This housing joins a robot's upper arm to its rolling forearm: it swings between two cheeks 112 mm apart, and the roll axis lies 35 mm above the swing axis and square to it. From the middle plane, the near side takes a greased reducer, 110 mm across and 18 deep, with its inner face at 23.5 mm, twelve M4 on a 102 mm circle, an O-ring of 86 mm bore inside that circle and a 21 × 5 bearing behind; the far side takes a 60 mm stub pilot with its floor at 51.5 mm, four M4 on 49, a 38 mm cable way and a 4 mm zero pin 51 mm above the swing axis. The front, 100 mm ahead, carries a plate on four M5 at ±44 mm and two 4 mm dowels at (34, 52) and (-48, -32) from the roll axis, counted to the far side and up; a 40 mm square motor hangs inside, 35.6 below that axis and 5.6 to the far side, torque peaks at 178 N·m, and 300 are made yearly.

The piece is a hollow box with seats on three sides, so it is sand cast in A356 round one core and milled. The general wall is 4.5 mm.

A web, 8 mm thick, stands behind the reducer. It carries the reducer's screws and the small bearing, and it keeps grease away from motor and cables. The screws' holes run through it, so the reducer's O-ring seals inside their circle. The web's inner face lies 15.5 mm from the middle, and the motor's side 14.4, so 1.1 mm stays free. That face stays as cast, and a sand core can shift by about as much. For the first cut, on the near side, the casting therefore rests with this face on a post that reaches in through the cored cable way.

At 178 N·m each of the twelve screws passes 178 / 0.051 / 12 = 291 N.

The web also means that no cutter can reach both side seats from one side. For the stub's pilot, the casting is therefore centred on a spigot in its finished reducer seat.

The sides are milled to 109 mm, which leaves 1.5 mm to each cheek. The front's screw and dowel lugs run out into the walls, so the core draws no free-standing posts.

CAD program (FreeCAD, mm):

```python
"""Elbow. The origin lies on the roll axis, 35 above the swing axis; x points to the front, y to the far side and z up."""

import math

import FreeCAD as App
import Part
from FreeCAD import Vector

ELBOW_OFFSET = 35
STOCK = 2.5  # machining allowance on the castings
DRAFT = 1.5
NECK_END = 100
ELBOW_R, ELBOW_HALF = 68, 54.5
NECK_ROWS = [(-69, 8, 8, 6, 6, -14), (-64, 25, 25, 19, 19, -14), (-45, 46, 43, 34, 35, -11), (-10, 60, 50, 41, 45, -7), (30, 65, 52, 44, 48, -5),
             (70, 66, 53, 46, 50, -3), (NECK_END, 65, 56, 50, 51, 0), (110, 65, 56, 50, 51, 0)]

NEAR = Vector(0, -1, 0)
FAR = Vector(0, 1, 0)
FRONT = Vector(1, 0, 0)


def facing(way, spot):
    """The placement at spot whose own z points along way."""
    first = FAR if way.x else FRONT
    return App.Placement(spot, App.Rotation(first, way.cross(first), way, "ZXY"))


def placed(shape, way, spot):
    shape = shape.copy()
    shape.Placement = facing(way, spot)
    return shape


def at_j3(y, x=0, z=0):
    """The point at y on the swing axis, or x and z beside it."""
    return Vector(x, y, z - ELBOW_OFFSET)


def around_j3(y, d, angles):
    return [at_j3(y, d / 2 * math.cos(math.radians(a)), d / 2 * math.sin(math.radians(a))) for a in angles]


def on_x(x, points):
    return [Vector(x, y, z) for y, z in points]


def block(x0, x1, y0, y1, z0, z1):
    return Part.makeBox(x1 - x0, y1 - y0, z1 - z0, Vector(x0, y0, z0))


def peg(way, spot, d, length, draft=0):
    """A cylinder or, with draft, a cone that stands on the spot."""
    if not draft:
        return placed(Part.makeCylinder(d / 2, length), way, spot)
    return placed(Part.makeCone(d / 2, d / 2 - length * math.tan(math.radians(draft)), length), way, spot)


def spun(profile):
    """An (r, z) outline revolved about z."""
    points = [Vector(r, 0, z) for r, z in profile]
    return Part.Face(Part.makePolygon(points + points[:1])).revolve(Vector(0, 0, 0), Vector(0, 0, 1), 360)


def even(rows, count):
    """Rows at even steps, on curves that pass through the given ones and never overshoot them."""
    steps = [math.hypot(b[0] - a[0], max(abs(v - u) for u, v in zip(a[1:3], b[1:3]))) for a, b in zip(rows, rows[1:])]
    rates = [[(v - u) / h for u, v in zip(a, b)] for a, b, h in zip(rows, rows[1:], steps)]
    slopes = [rates[0], *([2 * p * q / (p + q) if p * q > 0 else 0 for p, q in zip(a, b)] for a, b in zip(rates, rates[1:])), rates[-1]]
    out = []
    for i in range(count):
        s, k = i * sum(steps) / (count - 1), 0
        while k < len(steps) - 1 and s > steps[k]:
            s, k = s - steps[k], k + 1
        t, h = s / steps[k], steps[k]
        out.append([(1 + 2 * t) * (1 - t) ** 2 * a + t * (1 - t) ** 2 * h * p + t * t * (3 - 2 * t) * b + t * t * (t - 1) * h * q
                    for a, b, p, q in zip(rows[k], rows[k + 1], slopes[k], slopes[k + 1])])
    return out


def bezier(*poles):
    curve = Part.BezierCurve()
    curve.setPoles(list(poles))
    return curve.toShape()


def cushion(x, high, wide, corner_y, corner_z, middle):
    """A section of the elbow: four crowned sides and four tight corners."""
    spot = lambda y, z: Vector(x, y, middle + z)
    legs = []
    for sy, sz in ((1, 1), (-1, 1), (-1, -1), (1, -1)):
        corner, ends = spot(sy * corner_y, sz * corner_z), [spot(sy * wide, sz * 0.45 * corner_z), spot(sy * 0.45 * corner_y, sz * high)][::sy * sz]
        legs.append((corner + (ends[0] - corner) * 0.25, corner, corner + (ends[1] - corner) * 0.25))
    crowns = [spot(0, high), spot(-wide, 0), spot(0, -high), spot(wide, 0)]
    edges = []
    for leg, crown, following in zip(legs, crowns, legs[1:] + legs[:1]):
        edges += [bezier(*leg), bezier(leg[2], crown * 2 - (leg[2] + following[0]) * 0.5, following[0])]
    return Part.Wire(edges)


def cushion_body(rows, wall=0):
    """A link lofted through its rows or, with a wall, the room inside it; the first row is at the closed end."""
    if wall:
        end = rows[0][0]
        rows = [(x + wall * max(0, 1 - abs(x - end) / 45), *(v - min(wall, v * wall / 42) for v in sizes), middle) for x, *sizes, middle in rows]
    return Part.makeLoft([cushion(*row) for row in even(rows, 26)], True, False, False, 8)


PITCH = {4: 0.7, 5: 0.8}
LEAD_IN = 0.4
ZERO_D = 4  # the pin and the key that find the zero of each axis


def tap_drill(m):
    return math.ceil(10 * (m - PITCH[m]) - 0.01) / 10


def recess(way, spot, d, depth, above=0):
    top = above + 0.2
    return placed(spun([(0, top), (d / 2, top), (d / 2, -depth), (0, -depth)]), way, spot)


def seat(way, spot, d, depth, lead=LEAD_IN):
    """A fitted bore with a lead-in."""
    r = d / 2
    return placed(spun([(0, 0.2), (r + lead + 0.2, 0.2), (r, -lead), (r, -depth), (0, -depth)]), way, spot)


def drilled(way, spots, r, depth, core, drill_depth):
    """Holes of radius r over a deeper, pointed core."""
    tool = spun([(0, 0.2), (r, 0.2), (r, -depth), (core, -depth), (core, -drill_depth), (0, -drill_depth - 0.6 * core)])
    return [placed(tool, way, s) for s in spots]


def tapped(way, spots, m, depth):
    return drilled(way, spots, m / 2, depth, tap_drill(m) / 2, depth + 2 * PITCH[m])


def reamed(way, spots, d, depth):
    return drilled(way, spots, d / 2, depth, d / 2 - 0.1, depth + 1)


def lugs(x, points, d, length, reach=20):
    """Screw bosses, each drawn out away from the roll axis so that it runs into the wall."""
    out = []
    for a in on_x(x, points):
        way = Vector(0, a.y, a.z)
        way.normalize()
        b, side, tip = a + way * reach, FRONT.cross(way) * (d / 2), way * (d / 2)
        outline = Part.Wire([
            Part.LineSegment(a - side, b - side).toShape(),
            Part.Arc(b - side, b + tip, b + side).toShape(),
            Part.LineSegment(b + side, a + side).toShape(),
            Part.Arc(a + side, a - tip, a - side).toShape(),
        ])
        out.append(Part.Face(outline).extrude(FRONT * length))
    return out


# reducer
R3_OD, R3_RING, R3_PCD, R3_HOLES, R3_SCREW, R3_LENGTH = 110, 18, 102, range(15, 360, 30), 4, 34
# hollow stub
S2_D, S2_BORE, S2_PCD, S2_SCREW, S2_THREAD_L, S2_PILOT = 60, 38, 49, 4, 7.5, 12
B6801_OD, B6801_WIDTH = 21, 5
EASY = 0.006  # play of an outer ring that is pushed home out of reach, in an H6 seat

J3_BEARING_Y = 63.5
J3_SPLINE_Y = -57.5
J3_BRIM_Y = J3_SPLINE_Y + R3_LENGTH
ROLL_SCREWS, ROLL_DOWELS = [(y, z) for y in (-44, 44) for z in (-44, 44)], [(34, 52), (-48, -32)]
J3_ZERO = (0, 51)

ELBOW_WALL, ELBOW_WEB, WEB_CHAMFER = 4.5, 8, 2  # the chamfer clears the plate that carries the motor inside


def elbow_outer():
    side = ELBOW_HALF + STOCK
    a, b = at_j3(-side, ELBOW_R - 3), at_j3(side, ELBOW_R - 3)
    outline = Part.Wire([
        Part.Arc(a, at_j3(0, ELBOW_R + 2), b).toShape(),
        Part.LineSegment(b, at_j3(side)).toShape(),
        Part.LineSegment(at_j3(side), at_j3(-side)).toShape(),
        Part.LineSegment(at_j3(-side), a).toShape(),
    ])
    elbow = Part.Face(outline).revolve(at_j3(0), FAR, 360)
    elbow = elbow.fuse(cushion_body(NECK_ROWS))
    elbow = elbow.common(block(-100, NECK_END + STOCK, -90, 90, -120, 90))
    return elbow.cut(peg(FAR, at_j3(-side), R3_OD - 3, ELBOW_HALF + J3_BRIM_Y, DRAFT))


def elbow_room():
    web = J3_BRIM_Y + ELBOW_WEB
    room = cushion_body(NECK_ROWS, ELBOW_WALL).fuse(peg(NEAR, at_j3(48.5), 2 * ELBOW_R - 14, 48.5 - web))
    r = R3_OD / 2 + 5
    room = room.cut(placed(spun([(0, 0), (r - WEB_CHAMFER, 0), (r, WEB_CHAMFER), (r, 60), (0, 60)]), NEAR, at_j3(web)))
    room = room.cut(peg(FAR, at_j3(40), S2_D + 8, 30))
    room = room.cut(peg(FAR, at_j3(43, *J3_ZERO), 12, 20))
    for lug in lugs(NECK_END - 17, ROLL_SCREWS, 12, 40) + lugs(NECK_END - 10, ROLL_DOWELS, 10, 40):
        room = room.cut(lug)
    return room.fuse(peg(FAR, at_j3(35), S2_BORE - 2 * STOCK, 25))


blank = elbow_outer().cut(elbow_room()).removeSplitter()

# near side, far side and front
piece = blank.common(block(-100, NECK_END, -ELBOW_HALF, ELBOW_HALF, -120, 90))

stub_floor = J3_BEARING_Y - S2_PILOT
for tool in (
    # mouth of the reducer seat
    recess(NEAR, at_j3(-ELBOW_HALF), R3_OD + 5, ELBOW_HALF + J3_BRIM_Y - R3_RING),
    # reducer seat
    seat(NEAR, at_j3(J3_BRIM_Y - R3_RING), R3_OD, R3_RING),
    # bearing seat
    seat(NEAR, at_j3(J3_BRIM_Y), B6801_OD + EASY, B6801_WIDTH),
    # stub pilot
    seat(FAR, at_j3(ELBOW_HALF), S2_D, ELBOW_HALF - stub_floor),
    # cable way
    recess(FAR, at_j3(stub_floor), S2_BORE, 13),
    # relief for the inner ring
    recess(NEAR, at_j3(J3_BRIM_Y + 5.7), 17, 0, 1),
):
    piece = piece.cut(tool)

for tools in (
    # reducer screws
    tapped(NEAR, around_j3(J3_BRIM_Y, R3_PCD, R3_HOLES), R3_SCREW, 9.5),
    # stub screws
    tapped(FAR, around_j3(stub_floor, S2_PCD, range(45, 360, 90)), S2_SCREW, S2_THREAD_L),
    # zero pin
    reamed(FAR, [at_j3(ELBOW_HALF, *J3_ZERO)], ZERO_D, 5.5),
    # roll plate screws
    tapped(FRONT, on_x(NECK_END, ROLL_SCREWS), 5, 13),
    # roll plate dowels
    reamed(FRONT, on_x(NECK_END, ROLL_DOWELS), 4, 5.5),
):
    piece = piece.cut(tools)

result = piece
Part.show(result)
```
